- Job: one of four uprights on the base of a treatment table. Each holds one end of an axle on which a pair of lifting arms swings.
- Datum: the top face of the base rail, a steel box tube 30 mm wide. The post stands on it.
- Axle: 20 mm across, level and square to the rail, its axis 118 mm above the datum. Its end is flush with the rail's outer side, where a bolt and a 25 mm washer close it.
- On the inner side, a 42 mm bush flange turns 0.8 mm away from the plane of the rail's inner side.
- Worst load at the axle: 5 kN along the rail together with 2 kN down.
- A push-in plastic plug closes the tube's top end.
- Indoors, wiped with disinfectant.
- 1,200 a year.

The post is a short cantilever. 5 kN at 118 mm gives 590 Nm at its foot, all of it along the rail. So I take 50 x 30 x 2 box tube with the 50 mm side along the rail. The 30 mm side matches the rail, which puts both faces where axle and bush need them.

Bending gives about 155 MPa at the foot, and the downward load adds up to 17: 7 as plain compression, and 10 because it can rest on the inner wall alone, 14 mm off the tube's middle. In S235 that leaves little for a knock, so the tube is S355.

The axle hole is 20.5 mm and goes through both walls. The bush loads the axle from the inner side, so the inner 2 mm wall can take the whole 5.4 kN. That is 135 MPa of bearing pressure, far below the 355 MPa at which the steel yields, so no sleeve is needed. The tube runs on 27 mm above the axis, which leaves almost 17 mm of wall over the hole.

Both ends are square saw cuts, 145 mm apart. The hole is drilled in a jig, because opposite posts must line up. The post is then welded to the rail and powder-coated with it.

The model, in CadQuery:

```python
"""Post, lying along x with its top toward +x.

The origin is on the axle's axis, 118 mm above the rail's top face.
RAIL_Z, RAIL_TOP, PIVOT_Z and POST_TOP are heights above the floor.
"""

import cadquery as cq

RAIL_TUBE = (30, 60, 2, 4)
POST_TUBE = (30, 50, 2, 4)
RAIL_Z = 127
RAIL_TOP = RAIL_Z + RAIL_TUBE[1] / 2
POST_TOP = 302
PIVOT_Z = 275
AXLE_HOLE = 20.5


def stock(section, start, end):
    """Box tube along x."""
    w, h, wall, r = section
    plane = cq.Workplane("YZ", origin=(start, 0, 0))
    bore = (
        plane.rect(w - 2 * wall, h - 2 * wall)
        .extrude(end - start)
        .edges("|X")
        .fillet(r - wall)
    )
    return plane.rect(w, h).extrude(end - start).edges("|X").fillet(r).cut(bore)


axle_hole = cq.Workplane("XZ").circle(AXLE_HOLE / 2).extrude(100, both=True)

result = stock(POST_TUBE, RAIL_TOP - PIVOT_Z, POST_TOP - PIVOT_Z).cut(axle_hole)
```
